A drone's landing leg meets its hub here. Measure x outward from the hub's centre and z up from the hub's mid-plane.

- Two hub plates, each 1.5 mm thick, have their inner faces at z = ±17.5. Each has two 4.5 mm holes at x = 108, y = ±6.5.
- The upper plate ends at x = 128. The lower one has a notch 25 mm wide from x = 119 outward.
- A cover stands behind the piece and along both its sides; keep outside x = 101.8 and within y = ±12.2.
- The leg is a drawn 16 mm tube, up to 0.1 mm oversize. Its upper end is centred on x = 124, z = 0, and it runs down and outward at 35° from vertical.
- In the worst landing the floor pushes up with 560 N at x = 285.
- Used outdoors, in rain.
- 160 a year.

The landing load bends the joint with 560 N x 139 mm = 78 N m at a mouth 38 mm down the leg. I therefore want one solid block between the plates, milled from 6061, with the leg's seat bored at 35°.

The seat is 38 mm deep. About its middle the moment is 560 N x 150 mm = 84 N m; spread over that length, and with the leg's side force, it presses the bore with up to about 22 MPa at its ends. Its 16.3 mm diameter leaves room for adhesive round an oversize tube. The block is 24 mm wide, which leaves 3.8 mm beside the bore, passes the notch and clears the cover by 0.2 mm a side.

Two M4 threads from above and two from below, each 10 mm deep, tie it to both plates. About their line the moment is 99 N m; over 35 mm that is 2.8 kN a plate, or 1.4 kN a screw. The inside corner in the lower plate's notch has a 5.2 mm radius, so a 10 mm cutter can form it.

The model, in build123d:

```python
"""Leg socket."""

import math
from build123d import *

PITCH = {2.5: 0.45, 3: 0.5, 4: 0.7, 6: 1.0, 7: 0.75, 8: 1.0}
TUBE_BOND = 0.3  # play of a bonded seat for drawn tube, which comes up to 0.1 over
DEEP_CORNER_R = 5.2
LEAD_IN = 0.5  # chamfer at the mouth of a seat
GAP_Z = 17.5
BAY_R = 128
LEG_ANGLE = 35
LEG_TOP_R = 124
LEG_D = 16
SOCKET_W, SOCKET_BACK, SOCKET_DEEP, SOCKET_HALF = 24, 102, 38, 11
SOCKET_HOLES = [(108, -6.5), (108, 6.5)]
SOCKET_THREAD = 10
COVER_T = 4
BASE = (Align.CENTER, Align.CENTER, Align.MIN)
UP, DOWN = (0, 0, 1), (0, 0, -1)


def polar(r, angle):
    return r * math.cos(math.radians(angle)), r * math.sin(math.radians(angle))


def drilled(at, along, d, depth, point=False):
    """A round hole in the piece being built; with point, it ends in the drill's cone."""
    with Locations(Plane(at, z_dir=along)):
        Cylinder(d / 2, depth, align=BASE, mode=Mode.SUBTRACT)
        if point:
            with Locations((0, 0, depth)):
                Cone(d / 2, 0, 0.3 * d, align=BASE, mode=Mode.SUBTRACT)


def tapped(at, along, d, depth):
    """A blind thread, drilled three pitches deeper."""
    drilled(at, along, d, depth)
    drilled(at, along, round(d - PITCH[d], 2), depth + 3 * PITCH[d], point=True)


def lead_in(at, along, d):
    with Locations(Plane(at, z_dir=along)):
        Cone(d / 2 + LEAD_IN, d / 2, LEAD_IN, align=BASE, mode=Mode.SUBTRACT)


def seat(at, along, d, depth):
    """A bored or reamed hole with a lead-in."""
    drilled(at, along, d, depth)
    lead_in(at, along, d)


def inside_corners(sketch):
    """The corners of a sketch's outline that point into it."""
    face = sketch.faces()[0]
    filled = lambda v: sum(face.is_inside(Vector(v) + Vector(*polar(0.2, a + 2))) for a in range(0, 360, 10))
    return [v for v in face.outer_wire().vertices() if filled(v) > 19]


LEG_WAY = Vector(math.sin(math.radians(LEG_ANGLE)), 0, -math.cos(math.radians(LEG_ANGLE)))
LEG_MOUTH = Vector(LEG_TOP_R, 0, 0) + LEG_WAY * SOCKET_DEEP

across = Vector(-LEG_WAY.Z, 0, LEG_WAY.X) * SOCKET_HALF
outer, inner = LEG_MOUTH + across, LEG_MOUTH - across
root = inner - LEG_WAY * ((inner.Z + GAP_Z) / LEG_WAY.Z)
with BuildPart() as socket:
    with BuildSketch(Plane.XZ) as side:
        Polygon((SOCKET_BACK, GAP_Z), (SOCKET_BACK, -GAP_Z), (root.X, root.Z), (inner.X, inner.Z), (outer.X, outer.Z), (BAY_R + COVER_T, GAP_Z), align=None)
        fillet(inside_corners(side), DEEP_CORNER_R)
    extrude(amount=SOCKET_W / 2, both=True)
    seat(LEG_MOUTH, -LEG_WAY, LEG_D + TUBE_BOND, SOCKET_DEEP)
    for x, y in SOCKET_HOLES:
        tapped((x, y, GAP_Z), DOWN, 4, SOCKET_THREAD)
        tapped((x, y, -GAP_Z), UP, 4, SOCKET_THREAD)

result = socket.part
```
